This part joins and seals the two halves of an engine's air chamber. Under it lies a flat aluminium plate 100 mm across, which reaches 95 °C. On it stands a polycarbonate cover whose rim is a flat ring, 94 mm inside and 100 mm outside, starting near 20 °C and warming later. The plate's top centre is datum; the gap between the two may be 0.3 to 1 mm.

Nothing else holds the cover down. The air inside swings by up to 3 kPa, 200 times a minute. A careless push of 50 N can act 67.5 mm above the joint, with the plate held. The plate and cover expand at 23 and 65 millionths per kelvin. The joint is never opened, and there will be 50,000 a year.

The joint must hold, seal and give sideways. Hard glue would fight the unequal growth, and a gasket would need screws. Closed-cell acrylic foam tape, adhesive on both faces, does all three by its bond alone.

The ring copies the cover's rim, 100 mm outside and 94 mm inside, 3 mm wide. I make it 0.5 mm thick. At worst the cover's foot warms to 95 °C as well. The edges then part by 50 × (65 − 23)e-6 × 75 = 0.16 mm, a shear of about a third of the thickness.

The push gives 50 × 67.5 = 3,375 N·mm. Over the ring's section modulus of 21,500 mm³ that is 0.16 MPa of pull at the edge, to be proved hot. A steel-rule die cuts the ring from sheet.

CAD program (CadQuery, mm):

```python
"""Rim seal. Closed-cell acrylic adhesive tape: it seals by its bond, not by a squeeze, and lets plate and cover grow apart."""

import cadquery as cq

BASE_D = 100
SEAL_T = 0.5
COVER_WALL = 3
outside = BASE_D
inside = BASE_D - 2 * COVER_WALL
length = SEAL_T

result = (
    cq.Workplane("XY")
    .circle(outside / 2)
    .circle(inside / 2)
    .extrude(length)
)
```
